Two identical reduction gears follow each other in each of a toy robot's two gearboxes, 200,000 a year, turning freely on fixed 2 mm steel pins at up to 760 rpm in grease. Along the pin from one end stop, the driven wheel (30 or 32 teeth, 9.93 or 10.43 mm away) lies within 0.25 to 2.95 mm, the driving 10-tooth pinion (9.93 mm away) from 3.15 to 6.45 mm, a neighbouring wheel then comes to 2.15 mm from the axis, and the other stop is at 9.3 mm. All teeth are module 0.5 at 20 degrees, with pinions shifted out and wheels in by 0.4 module; the worst tooth load is 4.4 N, on the driven wheel, and the step onto each of these gears must reduce 3:1.

A 3:1 step from a 10-tooth pinion asks for 30 teeth here, and the distance to the driven wheel asks for a 10-tooth pinion on the same body. I mould both in one piece of acetal, which runs on steel with little wear and needs no bush. The bore is 2.15 mm on the 2 mm pin.

The wheel is 2.5 mm wide and the pinion 3.3 mm long, so the mesh stays all but full through the end play. At 4.4 N the pinion's root sees about 4.4 / (2.5 × 0.5 × 0.3) = 12 MPa. Its outward shift removes nearly all the undercut that ten teeth would have.

A hub 3.8 mm across and 3.2 mm long reaches toward the far stop and clears the neighbouring wheel by 0.25 mm. The whole gear is 9 mm long, which leaves 0.3 mm of end play.

The part in CadQuery (millimetres):

```python
"""Stepped gear. Z runs along the pin toward the far stop; z = 0 is the wheel's face on the pinion's side, 3.3 to 3.6 mm from the first stop."""

import math
import cadquery as cq

LEAD_IN = 0.3
MODULE, SHIFT, BACKLASH, PRESSURE_ANGLE = 0.5, 0.4, 0.1, 20
STAGES = [(32, 10, 10.5), (30, 10, 36), (30, 10, 9), (28, 8, -113)]
GEAR_STEP = 3
GEAR_WIDE = 2.5
PINION_LONG = 3.3
HUB_D = 3.8
PIN_D = 2
RUN = 0.15


def tip_radius(teeth):
    return MODULE * (teeth / 2 + (0.85 + SHIFT if teeth < 17 else 0.95 - SHIFT))


def toothed(teeth):
    """The outline of a spur gear. Pinions are shifted out and wheels in."""
    shift, angle = SHIFT if teeth < 17 else -SHIFT, math.radians(PRESSURE_ANGLE)
    pitch = MODULE * teeth / 2
    base, root, tip = pitch * math.cos(angle), pitch - MODULE * (1.2 - shift), tip_radius(teeth)
    involute = lambda a: math.tan(a) - a
    thick = MODULE * (math.pi / 2 + 2 * shift * math.tan(angle)) - BACKLASH / 2
    half = lambda r: thick / (2 * pitch) + involute(angle) - involute(math.acos(base / r))
    at = lambda r, turn: (r * math.cos(turn), r * math.sin(turn))
    middle = (2 * base + tip) / 3

    outline = cq.Workplane("XY").moveTo(*at(root, -half(base)))
    for k in range(teeth):
        turn = 2 * math.pi * k / teeth
        outline = (
            outline.lineTo(*at(base, turn - half(base)))
            .threePointArc(at(middle, turn - half(middle)), at(tip, turn - half(tip)))
            .lineTo(*at(tip, turn + half(tip)))
            .threePointArc(at(middle, turn + half(middle)), at(base, turn + half(base)))
            .lineTo(*at(root, turn + half(base)))
        )
        if k < teeth - 1:
            outline = outline.lineTo(*at(root, turn + 2 * math.pi / teeth - half(base)))
    return outline.close()


teeth = STAGES[1][0]
pinion = STAGES[0][1]
hub = GEAR_STEP + 0.2

gear = (
    toothed(teeth)
    .extrude(GEAR_WIDE)
    .union(toothed(pinion).extrude(-PINION_LONG))
    .union(cq.Workplane("XY").workplane(offset=GEAR_WIDE).circle(HUB_D / 2).extrude(hub))
    .cut(cq.Workplane("XY").circle((PIN_D + RUN) / 2).extrude(10, both=True))
)

# The countersink of the bore at the hub's end
gear = gear.faces(">Z").edges(cq.selectors.RadiusNthSelector(0)).chamfer(LEAD_IN)

result = gear
```
